- Sun gear on a motor shaft, driving three plastic planets at 4,000 rpm.
- Datum: the shaft's front end, z = 0.
- Shaft: ground seat 3.5 × 7; a shoulder rises to 5 behind z = 7.
- Planets: 22 teeth, module 0.4, 20°, shift 0.25, on a 7.8 orbit, from z = -0.3 to 6.7. They roll in a fixed ring of 62 teeth, and the stage's ratio must be 4.875.
- Room: a carrier's face at z = -0.4; a washer of 8.4 bore surrounds the pinion near z = 7.
- Torque: 0.19 N m at the peak, both ways.
- Greased for life; 20,000 a year.

A ratio of 4.875 with a 62-tooth ring fixes 16 teeth. At 20° that is just short of the count that avoids undercut; a shift of 0.3 removes it and thickens the roots. The tips are at 7.4, which passes through the washer.

Every sun tooth meets a planet more than twice a turn, so the pinion is 16MnCr5: turned, hobbed, case-hardened, and ground in the bore. Hobbing runs straight through the 7 mm width.

There is no room for a key: only 1.1 of steel lies between bore and tooth roots. The 3.485 bore is pressed on to the shoulder instead. At the loosest fit of 0.005 the pressure is about 90 MPa, and with a friction of 0.07 it holds 0.8 N m, four times the peak. A 0.2 lead-in starts the press.

CAD program (build123d, mm):

```python
"""Motor pinion."""

from math import acos, atan2, cos, degrees, pi, radians, sin, sqrt, tan
from typing import NamedTuple
from build123d import *

EDGE = 0.3
PINION_PRESS = 0.015
PINION_W, PINION_SEAT_D, PINION_LEAD_IN = 7, 3.5, 0.2
ROOT_FILLET, RING_FILLET, RING_CLEARANCE = 0.3, 0.2, 0.2  # in modules
BACKLASH = 0.03  # on suns and rings


class Stage(NamedTuple):
    module: float
    pressure: float
    sun: int
    planet: int
    ring: int
    orbit: float
    sun_shift: float
    sun_d: float
    planet_d: float
    ring_bore: float
    width: float
    pin_d: float
    pin_l: float
    planet_backlash: float
    ring_backlash: float = BACKLASH
    ring_clearance: float = RING_CLEARANCE

    @property
    def ratio(self):
        return 1 + self.ring / self.sun

    def shift_sum(self, teeth):
        """The profile shift that brings a pair with this sum or difference of teeth to the orbit."""
        alpha = radians(self.pressure)
        working = acos(self.module * teeth / 2 * cos(alpha) / self.orbit)
        return teeth * (tan(working) - working - tan(alpha) + alpha) / (2 * tan(alpha))

    @property
    def planet_shift(self):
        return self.shift_sum(self.sun + self.planet) - self.sun_shift

    @property
    def ring_shift(self):
        return self.planet_shift + self.shift_sum(self.ring - self.planet)


STAGE_1 = Stage(0.4, 20, 16, 22, 62, orbit=7.8, sun_shift=0.3, sun_d=7.4, planet_d=9.8, ring_bore=24.1, width=7, pin_d=4, pin_l=11, planet_backlash=0.05)


def polar(r, angle):
    return r * cos(radians(angle)), r * sin(radians(angle))


def turned(points):
    """Revolves a half section of (diameter, z) points about Z."""
    with BuildPart() as part:
        with BuildSketch(Plane.XZ):
            Polygon(*[(d / 2, z) for d, z in points], align=None)
        revolve(axis=Axis.Z)
    return part.part


def ring_section(bore, outside, width, inner_edge=0.0, outer_edge=0.0):
    """Half section of a plain ring with chamfered edges."""
    i, o = inner_edge, outer_edge
    inside = [(bore + 2 * i, width), (bore, width - i), (bore, i), (bore + 2 * i, 0)] if i else [(bore, width), (bore, 0)]
    return inside + ([(outside - 2 * o, 0), (outside, o), (outside, width - o), (outside - 2 * o, width)] if o else [(outside, 0), (outside, width)])


def flank(s, teeth, shift, thinning, root, tip, inner=False):
    """One flank from root to tip, as runs of (radius, degrees from the tooth's middle): a line has two points, a fillet three.
    inner: the tooth is a ring's space, so the fillet lies at its tip."""
    alpha, pitch = radians(s.pressure), s.module * teeth / 2
    base = pitch * cos(alpha)
    half = (s.module * (pi / 2 + 2 * shift * tan(alpha)) - thinning) / (2 * pitch) + tan(alpha) - alpha

    def unwound(roll, beyond=0.0, r=base):
        return Vector(r, roll + beyond).rotate(Axis.Z, degrees(half - roll / base))

    def involute(start, end):
        return [unwound(start + (end - start) * (k / 5) ** 0.75) for k in range(6)]

    def rounding(centre, start, end):
        return [start, centre + (start + end - centre * 2).normalized() * (start - centre).length, end]

    tip_roll, fillet_r = sqrt(tip ** 2 - base ** 2), s.module * (RING_FILLET if inner else ROOT_FILLET)
    if inner:
        roll = sqrt((tip - fillet_r) ** 2 - base ** 2) + fillet_r
        centre = unwound(roll, -fillet_r)
        runs = [involute(sqrt(root ** 2 - base ** 2), roll), rounding(centre, unwound(roll), centre.normalized() * tip)]
    else:
        foot = min(sqrt((root + fillet_r) ** 2 - fillet_r ** 2), base)  # below the base circle the flank is radial
        roll = sqrt((root + fillet_r) ** 2 - foot ** 2) - fillet_r if foot == base else 0
        centre, start = unwound(roll, fillet_r, foot), unwound(roll, 0, foot)
        runs = [rounding(centre, centre.normalized() * root, start), *[[start, unwound(0)]] * (foot < base), involute(roll, tip_roll)]
    return [[(p.length, degrees(atan2(p.Y, p.X))) for p in run] for run in runs]


def toothed(teeth, side):
    """The face inside a row of teeth, the first of them on +X."""
    (root, foot), (tip, land), step = side[0][0], side[-1][-1], 360 / teeth
    with BuildSketch() as face:
        with BuildLine():
            for middle in (k * step for k in range(teeth)):
                for points in ([polar(r, middle + way * a) for r, a in run] for way in (-1, 1) for run in side):
                    {2: Line, 3: ThreePointArc}.get(len(points), Spline)(*points)
                ThreePointArc(polar(tip, middle - land), polar(tip, middle), polar(tip, middle + land))
                ThreePointArc(polar(root, middle + foot), polar(root, middle + step / 2), polar(root, middle + step - foot))
        make_face()
    return face.sketch


def root_d(s, teeth, shift):
    return s.module * (teeth - 2.5 + 2 * shift)


def sun_flank(s, tip_d, thinning=BACKLASH):
    return flank(s, s.sun, s.sun_shift, thinning, root_d(s, s.sun, s.sun_shift) / 2, tip_d / 2)


def pinion_section():
    return ring_section(PINION_SEAT_D - PINION_PRESS, STAGE_1.sun_d, PINION_W, PINION_LEAD_IN, EDGE)


section = pinion_section()
teeth = STAGE_1.sun
side = sun_flank(STAGE_1, STAGE_1.sun_d + 0.04)

start, end = min(z for _, z in section), max(z for _, z in section)
with BuildPart() as wheel:
    add(turned(section))
    with BuildSketch(Plane.XY.offset(start - 1)):
        add(toothed(teeth, side))
    extrude(amount=end - start + 2, mode=Mode.INTERSECT)

result = wheel.part
```
